On top of a robot's elbow a valve box of about 1 kg needs a stand that survives damp air and constant swinging. Take the one M6 thread in the casing's flat top as origin, x forward: the box covers x = -145 to 13 and y = -19 to 105 mm with its floor at z = 48, and is held down by the screws of what is inside it, M3 at x = -126 and -54, y = -2 and 42, and M4 at x = -120 and -74, y = 66. A rail of 4 mm 304 sheet with two screws of its own stands alongside, its flat wall at y = 115 from x = -69 forward, and may be joined to the stand for good; a motor behind the casing reaches up to z = -6, and hoses cross above it. Needed: 80 a year.

The box sits high and mostly behind its fixing point, over a motor and hoses. So the stand is a bracket of 4 mm 304 sheet: a foot 38 mm long on the casing, an upright web, and a deck 168 mm long running back at z = 48. The deck's underside, at z = 44, leaves 50 mm over the motor.

One screw alone would let it turn. The sheet is therefore 134 mm wide and ends exactly at the rail's wall, where it is welded, so the rail's two screws hold the shelf as well.

The deck covers the foot's screw, so a 12 mm hole above it lets a key through. The M3 and M4 threads are tapped straight into the deck, and the parts in the box clamp its floor with their own screws and studs.

A third bend forms a skirt, 53 mm wide, down the free side. It ends 5 mm above the casing.

The part in CadQuery (millimetres):

```python
"""Box shelf. The casing's M6 thread, the brief's origin, lies at (165, -80, 225) here; the axes point the same way."""

import cadquery as cq

CLEARANCE = {3: 3.4, 4: 4.5, 5: 5.5, 6: 6.6, 8: 9, 10: 11, 12: 13.5, 14: 15.5, 16: 18}


def corners(x, y):
    return [(x, y), (-x, y), (-x, -y), (x, -y)]


def top(z):
    return cq.Workplane("XY", origin=(0, 0, z))


BOARD_MARGIN = 4

ELBOW_TOP = 225
ELBOW_TOP_HOLES = [(165, -80), (108, 56), (182, 56)]
SHELF_T, SHELF_R, SHELF_X, SHELF_Y, SHELF_Z = 4, 4, (20, 150, 188), (-99, 35), 273
SKIRT_X = (125, 178)
TOOL_BOARD_AT, TOOL_BOARD = (75, -60), (80, 52)
VALVE_AT = (85, -14)
VALVE_SCREWS = [(VALVE_AT[0] + x, VALVE_AT[1]) for x in (-40, 6)]
TOOL_BOARD_POINTS = [
    (TOOL_BOARD_AT[0] + x, TOOL_BOARD_AT[1] + y)
    for x, y in corners(TOOL_BOARD[0] / 2 - BOARD_MARGIN, TOOL_BOARD[1] / 2 - BOARD_MARGIN)
]

outer_r = SHELF_R + SHELF_T
skirt_y = SHELF_Y[0] - SHELF_T - SHELF_R - 1

skirt = (
    cq.Workplane("YZ", origin=(SKIRT_X[0], 0, 0))
    .moveTo(SHELF_Y[0], SHELF_Z)
    .hLineTo(skirt_y + outer_r)
    .tangentArcPoint((-outer_r, -outer_r))
    .vLineTo(ELBOW_TOP + 5)
    .hLine(SHELF_T)
    .vLineTo(SHELF_Z - outer_r)
    .tangentArcPoint((SHELF_R, SHELF_R))
    .hLineTo(SHELF_Y[0])
    .close()
    .extrude(SKIRT_X[1] - SKIRT_X[0])
)

shelf = (
    cq.Workplane("XZ", origin=(0, SHELF_Y[1], 0))
    .moveTo(SHELF_X[1], ELBOW_TOP)
    .hLineTo(SHELF_X[2] - outer_r)
    .tangentArcPoint((outer_r, outer_r))
    .vLineTo(SHELF_Z - outer_r)
    .tangentArcPoint((-outer_r, outer_r))
    .hLineTo(SHELF_X[0])
    .vLine(-SHELF_T)
    .hLineTo(SHELF_X[2] - outer_r)
    .tangentArcPoint((SHELF_R, -SHELF_R))
    .vLineTo(ELBOW_TOP + outer_r)
    .tangentArcPoint((-SHELF_R, -SHELF_R))
    .hLineTo(SHELF_X[1])
    .close()
    .extrude(SHELF_Y[1] - SHELF_Y[0])
    .union(skirt)
)

# The screw to the elbow, and the way to it through the shelf
shelf = (
    shelf.copyWorkplane(top(ELBOW_TOP + SHELF_T))
    .pushPoints(ELBOW_TOP_HOLES[:1])
    .hole(CLEARANCE[6], SHELF_T)
    .copyWorkplane(top(SHELF_Z))
    .pushPoints(ELBOW_TOP_HOLES[:1])
    .hole(12, SHELF_T)
)

# M3 and M4 threads at their major diameter
for points, m in ((TOOL_BOARD_POINTS, 3), (VALVE_SCREWS, 4)):
    shelf = shelf.copyWorkplane(top(SHELF_Z)).pushPoints(points).hole(m, SHELF_T)

result = shelf
```
